The bushing of a 400 V transformer terminal is held together by a nut on its central stem. Between this nut and the bushing's porcelain goes a pressure piece that also keeps rain off the seal. Heights are from the porcelain's top face, which is 47 mm across.
- Stem: 20 mm, threaded from 20 mm up.
- Below: a stop ring, 37 mm inside, 44 mm outside and 3.2 mm thick, takes the force. Inside it lies a rubber seal, 32 mm across, which must be pressed to the same 3.2 mm.
- Above: a fibre washer 36 mm across and 1.5 mm thick, a 5 mm metal washer and an 18 mm nut. The nut stays on the thread and below a terminal clamp that starts at 52 mm.
- Force: 11 kN.
- Outdoors, -25 to 40 °C, beside a stem that runs hot.
- We build 600 transformers a year with three such bushings each.

I made it a thick ring of glazed porcelain, shaped before firing. It stands heat and weather, and doesn't creep, so it won't slacken the nut. The fibre washer and the bushing's rubber flange gasket, which the same nut squeezes, do settle, so the nut is tightened again before the transformer leaves.

The height, 20.3 mm, comes from bending. The nut presses at a mean radius of about 14.5 mm and the stop ring pushes back at about 20 mm, so the force tries to roll the ring inside out. At the bore, the stress is roughly 1.5 x 11,000 x 5.5 / 6.28 / 860 mm³ = 17 MPa. At half the height it would be four times that, more than porcelain bears in tension.

At this height the cap's top is at 23.5 mm. The nut then sits from 30 to 48 mm, wholly on the thread and 4 mm below the clamp.

The underside is flat, so it meets seal and stop ring at one level. The outside matches the porcelain's 47 mm and covers the stop ring. The 22 mm bore leaves 1 mm round the stem, and the outer edges are rounded.

The model, in OpenSCAD:

```openscad
// LV cap. Heights here are from the tank cover's top face, 58 mm below the porcelain's top face.

$fn = 96;

squeezed = 3.2;  // the 4 mm LV seal, squeezed
fibre_t = 1.5;

lv_stem = 20;
lv_cap = 23.5;
lv_top = 58;
lv_cap_top = 83;

bore = lv_stem / 2 + 1;
low = lv_top + squeezed;
top = lv_cap_top - fibre_t;

low_round = 2;
top_round = 3;

module outline() {
    hull() {
        translate([bore, low])
            square([1, top - low]);
        translate([lv_cap - low_round, low + low_round])
            circle(r = low_round);
        translate([lv_cap - top_round, top - top_round])
            circle(r = top_round);
    }
}

rotate_extrude($fn = 192)
    outline();
```
